- Guides water from inside a pool cleaner's hull through the pump's impeller to the outlet above.
- Datum: the pump's axis on the top face of its mounting head; heights in mm.
- Head: three corners turned to a radius of 55.5, each with a hole for a 3.5 mm screw at a radius of 51, 120° apart.
- Impeller: 29 mm radius, blades from 31 to 45 high.
- Outlet grille: seat at 51; its legs hang down to 45, outside a radius of 32.9.
- A foam ring of 64.4 mm bore is bonded round the duct at 35. The deck's collar presses on it from above.
- At least 10 m³/h, arriving from all sides near the head.
- Chlorinated water.
- Number needed: 50,000 a year.

The impeller needs a close, concentric wall, and the water needs a wide way in below it. One ABS moulding does both.

The upper part is a tube with a 2.2 mm wall. Its bore leaves 0.9 to 1.1 mm round the blades. It is 64 mm outside, which passes the grille's legs and fits the foam ring, and it ends at 50 mm, 1 mm short of the grille's seat.

Below the blades it flares to a radius of 47.5 mm at the foot. Six windows in the flare, each about 42° wide, let water in all round. Their edges lean 3.5°, so the two mould halves can close on each other there without slides.

The screws have 0.2 mm of play in their 3.9 mm holes. Three lips on the flange therefore reach down over the head's turned corners with 0.1 mm of play, and these centre the duct.

CAD program (FreeCAD, mm):

```python
"""Duct."""

import math
import FreeCAD as App
import Part
from FreeCAD import Vector

WALL = 2.5
SHUT_OFF = 3.5  # the lean of edges where the halves of a mould close on each other
HOLE = 3.9
GRILLE_SEAT = 222
HEAD_FLANGE = 3
PUMP_FLANGE_Z = 168
IMPELLER_R = 29
DUCT_FOOT_Z, DUCT_SCREW_R, DUCT_SCREWS = PUMP_FLANGE_Z + HEAD_FLANGE, 51, (30, 150, 270)
ORIGIN, X_AXIS, Z_AXIS = Vector(0, 0, 0), Vector(1, 0, 0), Vector(0, 0, 1)


def slope(angle):
    return math.tan(math.radians(angle))


def polar(r, angle):
    return r * math.cos(math.radians(angle)), r * math.sin(math.radians(angle))


def outline(corners, grow=0, z=0):
    """A closed wire through corners (x, y, radius), moved outward by grow."""
    points = [Vector(c[0], c[1], z) for c in corners]
    hand = math.copysign(1, sum(a.x * b.y - a.y * b.x for a, b in zip(points, points[1:] + points[:1])))
    bends = []
    for before, here, after, corner in zip(points[-1:] + points, points, points[1:] + points[:1], corners):
        a, b = (here - before).normalize(), (after - here).normalize()
        moved = here + Vector(a.y + b.y, -a.x - b.x, 0) * (hand * grow / (1 + a.dot(b)))
        if len(corner) > 2 and corner[2]:
            radius, half = max(corner[2] + grow * math.copysign(1, hand * a.cross(b).z), 0.2), math.acos(a.dot(b)) / 2
            reach = radius * math.tan(half)
            bends.append([moved - a * reach, moved + (b - a).normalize() * (radius * (1 / math.cos(half) - 1)), moved + b * reach])
        else:
            bends.append([moved])
    edges = []
    for bend, following in zip(bends, bends[1:] + bends[:1]):
        if len(bend) > 1:
            edges.append(Part.Arc(*bend).toShape())
        if (bend[-1] - following[0]).Length > 1e-6:
            edges.append(Part.makeLine(bend[-1], following[0]))
    return Part.Wire(edges)


def turned(profile, angle=360):
    """A solid of revolution about z from corners (r, z, radius)."""
    face = Part.Face(outline(profile))
    face.rotate(ORIGIN, X_AXIS, 90)
    return face.revolve(ORIGIN, Z_AXIS, angle)


DUCT_FLANGE_R = DUCT_SCREW_R + 4.5
DUCT_HEIGHT, DUCT_THROAT, DUCT_WINDOWS, DUCT_LINTEL, DUCT_LIP = GRILLE_SEAT - 1 - DUCT_FOOT_Z, 28, 6, 23, (1.8, 2.2, 12)  # lip: thickness, depth and angle


def duct_form(depth=0):
    r = IMPELLER_R + 3 - depth
    return turned([(0, -depth), (r + 15.5 + 0.3 * depth, -depth), (r + 0.3, DUCT_THROAT - 0.2 * depth, 12 + depth), (r, DUCT_HEIGHT + depth), (0, DUCT_HEIGHT + depth)])


def duct_window():
    corners = [(*polar(34.5, -21), 1.5), (*polar(49, -23), 2.5), (*polar(49, 0), 20), (*polar(49, 23), 2.5), (*polar(34.5, 21), 1.5), (*polar(34.8, 0), 20)]
    top = outline(corners, 0.5, DUCT_THROAT)
    bottom = outline(corners, 0.5 - DUCT_THROAT * slope(SHUT_OFF), 0)
    return Part.makeLoft([top, bottom], True, True)


def duct_lintel():
    """Squares off the wall's edge over a window."""
    lintel = turned([(30, 10), (34.8, 10), (34.6, DUCT_LINTEL), (30, DUCT_LINTEL)], 42)
    return lintel.rotated(ORIGIN, Z_AXIS, -21)


duct = duct_form().fuse(Part.makeCylinder(DUCT_FLANGE_R, WALL)).removeSplitter()
duct = duct.cut(duct_form(2.2))
window, lintel = duct_window(), duct_lintel()
for i in range(DUCT_WINDOWS):
    turn = i * 360 / DUCT_WINDOWS
    duct = duct.cut(window.rotated(ORIGIN, Z_AXIS, turn))
    duct = duct.cut(lintel.rotated(ORIGIN, Z_AXIS, turn))

# three lips centre it on the turned corners of the pump head
(thick, depth, angle), r = DUCT_LIP, DUCT_FLANGE_R + 0.1
lip = turned([(r - 1, 0), (r, 0), (r + 0.05, -depth), (r + thick, -depth), (r + thick, WALL), (r - 1, WALL)], angle)
duct = duct.fuse([lip.rotated(ORIGIN, Z_AXIS, a - angle / 2) for a in DUCT_SCREWS]).removeSplitter()
for a in DUCT_SCREWS:
    duct = duct.cut(Part.makeCylinder(HOLE / 2, WALL, Vector(*polar(DUCT_SCREW_R, a), 0)))

result = duct.removeSplitter()
Part.show(result)
```
